- Main member of a swivelling bench vise: holds the fixed jaw, guides the moving one, offers a hammering flat at least 55 mm square.
- Datum: swivel axis, bench top z = 0, y towards the user.
- Base: flat top at z = 23, bore 111 mm. A clamp ring below reaches z = 18.5.
- Two M10 lock screws at x = ±48; heads 16.5 mm across seat at z = 39.5, turned by 56 mm bars.
- Moving jaw's slide: z = 47 to 93, 48 mm wide, needs 0.3 mm play, opens 115 mm.
- Nut on the slide's floor: peg 19.7 mm across, 6 mm long, at y = 8; M10 × 40 bolt from below at y = −16, entering a 15 mm thick tail.
- Jaw plate 125 × 20 × 10 mm: face at y = 64, centre at z = 148, M6 screws at x = ±35.
- Load: 10 kN on the plate; 10.3 kN on the peg.
- 8,000 a year.

Foot, tunnel, anvil and jaw form one ductile iron casting, which takes hammering and keeps joints out of the load path. It is cast on its side, drafted 1.5° from the middle plane, with a core for the tunnel.

The tunnel is broached to 48.3 × 46.3 mm. Behind the guiding length the core leaves a larger room, so the broach cuts only about 90 mm of roof. The floor runs on as a shelf to y = 106, which spreads the slide's supports. The side walls are nearly 7 mm thick, with a slanted and a curved rib on each side.

The jaw's neck is 56 mm wide and about 32 mm deep at z = 114. There 10 kN × 34 mm gives about 36 MPa.

The foot is solid. A 20 mm hole in the floor takes the nut's peg. A 3 mm spigot centres the swivel and stays 1.5 mm above the clamp ring. Spot faces give the lock screws flat seats. The anvil is milled, 75 × 66 mm.

The model, in FreeCAD:

```python
"""Body."""

import FreeCAD as App
import Part
from FreeCAD import Vector
from math import cos, radians, sin, tan

DRAFT = 1.5  # body, moving jaw and nut part on their middle plane, base and ring on a level one
STOCK, FINE_STOCK = 2, 1.6  # on cast faces that are machined
FILLET, EDGE = 3, 2  # inside corners and outside edges of the castings
JAW_W, JAW_Y = 125, 64  # the plates meet at JAW_Y
HEAD_BOTTOM, HEAD_BEVEL, HEAD_TOP = 130, 149, 154
LEDGE, NECK_FRONT, HEAD_BACK = 5, 18, 27  # each from JAW_Y
HORN_BACK = ((22, 152), (43, HEAD_BOTTOM), (54, 100))  # an arc: from JAW_Y, and height
HORN_SIDE = ((58, 24), (33, 50))  # its slant in plan: x, and from JAW_Y
PLATE_T, PLATE_H, PLATE_Z = 10, 20, 148
JAW_SCREW_X, JAW_SCREW_D, JAW_TAP, JAW_DRILL = 35, 6, 12.5, 14.5  # M6
SLIDE_W = 46
SLIDE_BOTTOM = 47
SLIDE_TOP = 93
BAND_W = 48
PLAY = 0.3  # of the slide in the tunnel, in width and in height
FOOT_R, FOOT_TOP, NOTCH_Z = 60, 41, 38
WALL_X, SHOULDER_Z, NECK_X, COVE_R = 31, 111, 28, 13
ANVIL_W, ANVIL_REAR, ANVIL_FRONT, ANVIL_BOTTOM, ANVIL_TOP, RECESS_Z = 75, -63, 3, 97, 114, 100
BRACE_X, BRACE_W, BRACE_REAR, BRACE_KNEE, BRACE_ANGLE = 34, 11, -22, 65, 45
RIB_X, RIB_Y, RIB_W, RIB_BOTTOM, RIB_KNEE, RIB_R, RIB_SWEEP = 41, 49, 17, 26, 74, 32, 50
FLOOR_REAR, SHELF_END = -30, 106  # the floor that carries the slide
BASE_R = 68
BASE_H = 23
BASE_BORE_R = 55.5
SPIGOT_H = 3
SPIGOT_PLAY = 0.2
LOCK_X = 48
LOCK_SEAT_D, LOCK_SEAT_Z = 17.5, 39.5  # a spot face takes draft and skin off under each head
M10_HOLE = 11
PEG_Y = 8
PEG_HOLE = 20
NUT_BOLT_Y = -16
STEP_Z = PLATE_Z - PLATE_H / 2
SPIGOT_R = BASE_BORE_R - SPIGOT_PLAY / 2
SPIGOT_Z = BASE_H - SPIGOT_H
SLOPE = tan(radians(DRAFT))


def outline(plane, corners, grow=0):
    """A closed outline through corners (u, v), or (u, v, radius) where one is rounded.

    With grow, its sides all move out by that much; the corners then run anticlockwise.
    plane: a function that gives the point in space at (u, v).
    """
    points = [Vector(c[0], c[1], 0) for c in corners]
    bends = []
    for i, corner in enumerate(corners):
        come = (points[i] - points[i - 1]).normalize()
        go = (points[(i + 1) % len(points)] - points[i]).normalize()
        turn = come.cross(go).z
        point = points[i] + (come - go) * (grow / turn)
        radius = corner[2] + (grow if turn > 0 else -grow) if len(corner) == 3 else 0
        half = come.getAngle(go) / 2
        run = radius * tan(half)
        middle = point + (go - come).normalize() * (radius * (1 / cos(half) - 1))
        bends.append([plane(p.x, p.y) for p in (point - come * run, middle, point + go * run)])
    edges = []
    last = bends[-1][2]
    for corner, (start, middle, end) in zip(corners, bends):
        edges.append(Part.makeLine(last, start))
        if len(corner) == 3:
            edges.append(Part.Arc(start, middle, end).toShape())
        last = end
    return Part.Wire(edges)


def band(u0, u1, v0, v1):
    return [(u0, v0), (u1, v0), (u1, v1), (u0, v1)]


def drafted(view, x, reach=None, edge=0):
    """Half a casting: its side view as it is at x, drafted from the middle plane out to reach, its outer edges rounded."""
    ends = [outline(lambda y, z: Vector(at, y, z), view, (x - at) * SLOPE) for at in (0, reach or x)]
    half = Part.makeLoft(ends, True, True)
    return half.makeFillet(edge, outer_face(half).Edges) if edge else half


def outer_face(half):
    return max(half.Faces, key=lambda face: face.CenterOfMass.x)


def middle_of(edge):
    return edge.valueAt(edge.getParameterByLength(edge.Length / 2))


def face_at(part, *point):
    """The face of a part that is nearest to a point."""
    spot = Part.Vertex(*point)
    return min(part.Faces, key=lambda face: face.distToShape(spot)[0])


def blended(part, feature, where, radius):
    """A part with a feature added, and a fillet where they meet; where: a test of an edge's middle."""

    def is_joint(edge):
        if edge.Degenerated:
            return False
        middle = middle_of(edge)
        if not where(middle):
            return False
        spot = Part.Vertex(middle)
        return all(shape.distToShape(spot)[0] < 0.005 for shape in (part, feature))

    joined = part.fuse(feature).removeSplitter()
    return joined.makeFillet(radius, [edge for edge in joined.Edges if is_joint(edge)])


def jaw_head():
    """Half the head behind a jaw plate, as cast."""
    rows = [(LEDGE, HEAD_BOTTOM), (LEDGE, STEP_Z + STOCK), (PLATE_T - STOCK, STEP_Z + STOCK, EDGE), (PLATE_T - STOCK, HEAD_TOP + STOCK),
            (HEAD_BACK - 3, HEAD_TOP + STOCK), (HEAD_BACK, HEAD_BEVEL), (HEAD_BACK, HEAD_BOTTOM)]
    return drafted([(JAW_Y - d, *rest) for d, *rest in rows], JAW_W / 2, edge=1)


def horn(stand, x, flank):
    """Half a jaw on its neck. stand: the side view of what carries it, x from the middle; flank: the front view's corners."""
    arc = [(JAW_Y - d, z) for d, z in HORN_BACK]
    slant = [(side, JAW_Y - d) for side, d in HORN_SIDE]
    front = JAW_Y - NECK_FRONT
    reach = slant[0][0]
    curve = Part.Arc(*[Vector(0, y, z) for y, z in arc]).toShape().Curve
    round_back = Part.makeCone(curve.Radius + x * SLOPE, curve.Radius - (reach - x) * SLOPE, reach,
                               curve.Center, Vector(1, 0, 0))
    gusset = [(front - 8, HEAD_BOTTOM - 16), (front - 3, HEAD_BOTTOM - 16), (front, HEAD_BOTTOM - 4, 5),
              (front + 6, HEAD_BOTTOM + 2), (front - 8, HEAD_BOTTOM + 2)]  # gusset under the ledge
    hollow = outline(lambda u, v: Vector(u, -2 * JAW_W, v),
                     [(x, 0), *flank, (JAW_W, HEAD_BOTTOM + 3), (JAW_W, 0)])
    corner = outline(lambda u, v: Vector(u, v, 2 * HEAD_BOTTOM - HEAD_TOP),
                     [*slant, (JAW_W, slant[1][1]), (JAW_W, slant[0][1])])
    neck = (
        drafted(band(0, front, arc[2][1], arc[0][1]), x, reach)
        .common(round_back)
        .fuse(drafted(stand, x, reach))
        .fuse(drafted(gusset, x, reach))
        .cut(Part.Face(hollow).extrude(Vector(0, 4 * JAW_W, 0)))
        .cut(Part.Face(corner).extrude(Vector(0, 0, 2 * (HEAD_TOP - HEAD_BOTTOM))))
        .removeSplitter()
    )

    def on_crest(edge):
        middle = middle_of(edge)
        return 1 < middle.x < reach - 1 and SHOULDER_Z - 2.5 < middle.z < HEAD_BEVEL

    back = face_at(neck, 1, *arc[1])
    facet = face_at(neck, reach - 6, slant[0][1] - 6, HEAD_BOTTOM + 3)
    crest = [edge for edge in back.Edges + facet.Edges if on_crest(edge)]
    neck = neck.makeFillet(1.5, crest)
    behind_head = lambda p: JAW_Y - p.y > HEAD_BACK - 0.5 and p.z > HEAD_BOTTOM + 1
    return blended(neck, jaw_head(), behind_head, FILLET)


def jaw_seat():
    """What is machined from a jaw's head: its top, the step for the plate, and two tapped holes."""
    top = Part.makeBox(2 * JAW_W, 3 * HEAD_BACK, PLATE_H, Vector(-JAW_W, JAW_Y - 1.5 * HEAD_BACK, HEAD_TOP))
    step = Part.makeBox(2 * JAW_W, 2 * PLATE_T, PLATE_H, Vector(-JAW_W, JAW_Y - PLATE_T, STEP_Z))
    holes = []
    for x in (-JAW_SCREW_X, JAW_SCREW_X):
        start = Vector(x, JAW_Y - PLATE_T, PLATE_Z)
        holes.append(Part.makeCylinder(JAW_SCREW_D / 2, JAW_TAP, start, Vector(0, -1, 0)))
        holes.append(Part.makeCylinder(JAW_SCREW_D / 2 - 0.5, JAW_DRILL, start, Vector(0, -1, 0)))
    return top.multiFuse([step] + holes)


def body_foot():
    """Half the round foot, with stock below."""
    disc = Part.makeCylinder(FOOT_R, 2 * FOOT_TOP).rotated(Vector(0, 0, 0), Vector(0, 0, 1), 180)  # its seam in the other half
    foot = drafted(band(-JAW_W, JAW_W, SPIGOT_Z - STOCK, FOOT_TOP), FOOT_R, JAW_W).common(disc)
    top = max(foot.Faces, key=lambda face: face.CenterOfMass.z)
    return foot.makeFillet(1.5, [edge for edge in top.Edges if edge.BoundBox.XMax > 1])


def body_rib():
    """The round rib that arches up beside the tunnel's mouth."""

    def spot(radius, angle):
        return RIB_Y - RIB_R + radius * cos(radians(angle)), RIB_KNEE + radius * sin(radians(angle))

    def arch(x):
        grow = (RIB_X - x) * SLOPE
        half = RIB_W / 2 + grow
        inner, outer = RIB_R - half, RIB_R + half
        y, z = spot(RIB_R, RIB_SWEEP)
        tip = Vector(x, y - half * sin(radians(RIB_SWEEP)), z + half * cos(radians(RIB_SWEEP)))
        inner_foot = Vector(x, RIB_Y - half, RIB_BOTTOM - grow)
        outer_foot = Vector(x, RIB_Y + half, RIB_BOTTOM - grow)
        outer_knee, outer_middle, outer_end = [Vector(x, *spot(outer, a)) for a in (0, RIB_SWEEP / 2, RIB_SWEEP)]
        inner_knee, inner_middle, inner_end = [Vector(x, *spot(inner, a)) for a in (0, RIB_SWEEP / 2, RIB_SWEEP)]
        return Part.Wire([
            Part.makeLine(inner_foot, outer_foot),
            Part.makeLine(outer_foot, outer_knee),
            Part.Arc(outer_knee, outer_middle, outer_end).toShape(),
            Part.Arc(outer_end, tip, inner_end).toShape(),
            Part.Arc(inner_end, inner_middle, inner_knee).toShape(),
            Part.makeLine(inner_knee, inner_foot),
        ])

    rib = Part.makeLoft([arch(0), arch(RIB_X)], True, True)
    edges = [edge for edge in outer_face(rib).Edges if edge.BoundBox.ZMax > RIB_BOTTOM + 1]
    return rib.makeFillet(RIB_W / 2 - 2, edges)


def body_casting():
    """The body with its machining stock, before the tunnel is cored. Its outlines are side views (y, z)."""
    slant = lambda y, z: (y - (z - BRACE_KNEE) * tan(radians(BRACE_ANGLE)), z)
    inner, front, low = BRACE_REAR + BRACE_W / 2, RIB_Y + RIB_W / 2 + 2.5, RIB_BOTTOM + 1
    nose = slant(inner, ANVIL_BOTTOM - 4)
    wall = [(nose[0], SHOULDER_Z - 3), nose, (inner, BRACE_KNEE), (inner, low), (front, low), (front, RIB_KNEE + 18, 30),
            (JAW_Y - NECK_FRONT - 3, SHOULDER_Z), (JAW_Y - 2 * NECK_FRONT, SHOULDER_Z), (JAW_Y - 2 * NECK_FRONT, SHOULDER_Z - 3)]
    flank = [(WALL_X, SHOULDER_Z, 3), (NECK_X, SHOULDER_Z + 3, 4), (NECK_X, HEAD_BOTTOM - 1.5, COVE_R)]
    anvil = [(ANVIL_REAR, ANVIL_BOTTOM, 1.5), (ANVIL_FRONT, ANVIL_BOTTOM, FILLET), (ANVIL_FRONT, ANVIL_TOP + STOCK), (ANVIL_REAR, ANVIL_TOP + STOCK)]
    brace = [(BRACE_REAR, low + 3), (BRACE_REAR + BRACE_W, low + 3), (BRACE_REAR + BRACE_W, BRACE_KNEE + 7, 10),
             slant(BRACE_REAR + BRACE_W + 7, RECESS_Z + 3), slant(BRACE_REAR, RECESS_Z + 3), (BRACE_REAR, BRACE_KNEE, 5)]
    floor = [(FLOOR_REAR - FILLET, low + 1), (front + 4, low + 1), (SHELF_END, NOTCH_Z - 1, 9),
             (SHELF_END, SLIDE_BOTTOM + STOCK), (FLOOR_REAR - FILLET, SLIDE_BOTTOM + STOCK)]
    gutter = [(ANVIL_FRONT - 1, RECESS_Z), (ANVIL_FRONT + 12, RECESS_Z), (ANVIL_FRONT + 12, ANVIL_TOP),
              (ANVIL_FRONT + 4.5, SHOULDER_Z - 3.5, FILLET), (ANVIL_FRONT - 1, ANVIL_TOP)]  # rounds the groove between anvil and neck
    raised = [(body_foot(), FILLET), (drafted(anvil, ANVIL_W / 2, edge=1), EDGE), (body_rib(), EDGE),
              (drafted(brace, BRACE_X, edge=1.5), 1.4)]  # what stands out from the wall, and its blend
    on_wall = lambda p: p.x > WALL_X - 0.1 and p.z > FOOT_TOP + 0.4
    body = horn(wall, WALL_X, flank)
    for feature, blend in raised:
        body = blended(body, feature, on_wall, blend)
    body = body.fuse(drafted(floor, SLIDE_W / 2, edge=EDGE)).fuse(drafted(gutter, NECK_X - 2)).removeSplitter()
    return body.fuse(body.mirror(Vector(0, 0, 0), Vector(1, 0, 0)))


def body_core():
    """The tunnel less its stock, the room behind it, and a print at each end."""
    rear, step = ANVIL_REAR - 25, FLOOR_REAR - FINE_STOCK
    tunnel = band(rear + 5, SHELF_END + 25, SLIDE_BOTTOM + FINE_STOCK, SLIDE_TOP - FINE_STOCK)
    room = [(rear, NOTCH_Z), (step, NOTCH_Z, FILLET), (step, RECESS_Z, FILLET), (rear, RECESS_Z)]
    core = drafted(tunnel, 0, BAND_W / 2 - FINE_STOCK, EDGE).fuse(drafted(room, 0, BAND_W / 2 + 1, EDGE))
    return core.fuse(core.mirror(Vector(0, 0, 0), Vector(1, 0, 0)))


body = body_casting().cut(body_core()).cut(jaw_seat())

# the underside, with its spigot
spigot = Part.makeCylinder(SPIGOT_R, SPIGOT_H, Vector(0, 0, SPIGOT_Z))
body = body.cut(Part.makeCylinder(BASE_R, BASE_H).cut(spigot))

# the anvil's top
body = body.cut(
    Part.makeBox(2 * JAW_W, ANVIL_FRONT + STOCK - 2 * ANVIL_REAR, 2 * STOCK, Vector(-JAW_W, 2 * ANVIL_REAR, ANVIL_TOP))
)

# broached tunnel and shelf
body = body.cut(
    Part.makeBox(BAND_W + PLAY, 3 * SHELF_END, SLIDE_TOP - SLIDE_BOTTOM + PLAY,
                 Vector(-(BAND_W + PLAY) / 2, -1.5 * SHELF_END, SLIDE_BOTTOM))
)

for diameter, depth in ((LOCK_SEAT_D, 2 * STOCK), (M10_HOLE, -FOOT_TOP)):
    for x in (-LOCK_X, LOCK_X):
        body = body.cut(
            Part.makeCylinder(diameter / 2, abs(depth), Vector(x, 0, LOCK_SEAT_Z), Vector(0, 0, depth))
        )
for y, hole in ((NUT_BOLT_Y, M10_HOLE), (PEG_Y, PEG_HOLE)):
    body = body.cut(Part.makeCylinder(hole / 2, SLIDE_BOTTOM, Vector(0, y, 0)))

result = body.removeSplitter()
Part.show(result)
```
